House the motor and brake of an electric leg, between an end cap and a bearing block that four M5 tie rods (86 mm circle, at 45°) clamp together. From the lower face, on the axis: the cap's 78 mm spigot enters at 0. A 76 mm brake hangs down from 38 mm on three M4 screws, on a 66 mm circle. A 22 × 6 mm tail bearing sits at 41 to 47 mm and must float. A 70 mm stator stands at 61 to 97 mm, with 66 mm windings 5 mm beyond each end, and the rotor turns inside it with a gap of 0.6 mm. The block's 70 mm spigot enters at the top, 107 mm. Leads run from the windings down past the brake at 0°. Torque peaks at 7 N m and thrust at 3.9 kN. A cover tube of 98 mm bore goes over it all. The yearly need is 360.

Rotor and stator run 0.6 mm apart, so concentricity decides the shape. I turn the housing from 6061-T6 and cut the stator's seat and the tail bearing's seat in one chucking. The bearing block's spigot enters that same 70.05 mm bore, so both ends of the shaft share one axis with the stator.

The stator is bonded against a shoulder left by a 67.6 mm bore, which also clears the windings. A 9 mm web between brake and motor takes the three M4 threads and the bearing, whose 22.03 mm seat lets it float.

The outside is 95 mm, which slips into the cover tube. The 5.5 mm tie holes leave 1.25 mm to the brake's bore, so they are drilled in a jig from both ends. An 18 mm slot, open to the outside and 55 mm long, brings the leads down. About 2,000 mm² of wall remains there, so peak thrust is only 2 MPa.

The model, in CadQuery:

```python
"""Motor housing."""

import cadquery as cq

HOUSING_AT = 78
BRAKE_AT = 116
TAIL_AT = 119
STATOR_AT = 139
HUB_AT = 125
TIE_R = 43
BODY_D, HOUSING_L, BRAKE_BORE = 95, 107, 78
STATOR_D = 70
WINDING = 5
BRAKE_PCD = 66
LEAD_SLOT_R, LEAD_SLOT_W = 39, 18  # the leads run down past the brake
TAIL_BEARING_D = 22
LEAD_SLOT_L = STATOR_AT - HOUSING_AT - WINDING - 1

EDGE = 0.5  # chamfer on the edges that stand proud
BODY_R = BODY_D / 2
BRAKE_R = BRAKE_BORE / 2
SHAFT_R = 18 / 2
BEARING_R = (TAIL_BEARING_D + 0.03) / 2
WINDING_R = (STATOR_D - 2.4) / 2
STATOR_R = (STATOR_D + 0.05) / 2
BRAKE_Z = BRAKE_AT - HOUSING_AT
TAIL_Z = TAIL_AT - HOUSING_AT - 0.5
HUB_Z = HUB_AT - HOUSING_AT
STATOR_Z = STATOR_AT - HOUSING_AT

# The half section (radius, z): up the outside, then down the bore
half = [
    (BODY_R - EDGE, 0),
    (BODY_R, EDGE),
    (BODY_R, HOUSING_L - EDGE),
    (BODY_R - EDGE, HOUSING_L),
    (STATOR_R + EDGE, HOUSING_L),
    (STATOR_R, HOUSING_L - EDGE),
    (STATOR_R, STATOR_Z),
    (WINDING_R, STATOR_Z),
    (WINDING_R, HUB_Z),
    (BEARING_R + EDGE, HUB_Z),
    (BEARING_R, HUB_Z - EDGE),
    (BEARING_R, TAIL_Z),
    (SHAFT_R + EDGE, TAIL_Z),
    (SHAFT_R, TAIL_Z - EDGE),
    (SHAFT_R, BRAKE_Z + EDGE),
    (SHAFT_R + EDGE, BRAKE_Z),
    (BRAKE_R, BRAKE_Z),
    (BRAKE_R, EDGE),
    (BRAKE_R + EDGE, 0),
]

tie_bolts = cq.Workplane("XY").polarArray(TIE_R, 45, 360, 4).circle(2.75).extrude(HOUSING_L)
brake_taps = (
    cq.Workplane("XY", origin=(0, 0, BRAKE_Z))
    .polarArray(BRAKE_PCD / 2, 60, 360, 3)
    .circle(2)
    .extrude(HUB_AT - BRAKE_AT)
)
lead_slot = (
    cq.Workplane("XY")
    .center(LEAD_SLOT_R + 10, 0)
    .slot2D(20 + LEAD_SLOT_W, LEAD_SLOT_W)
    .extrude(LEAD_SLOT_L)
)

housing = (
    cq.Workplane("XZ")
    .polyline(half)
    .close()
    .revolve(360, (0, 0, 0), (0, 1, 0))
    .cut(tie_bolts)
    .cut(brake_taps)
    .cut(lead_slot)
)

result = housing
```
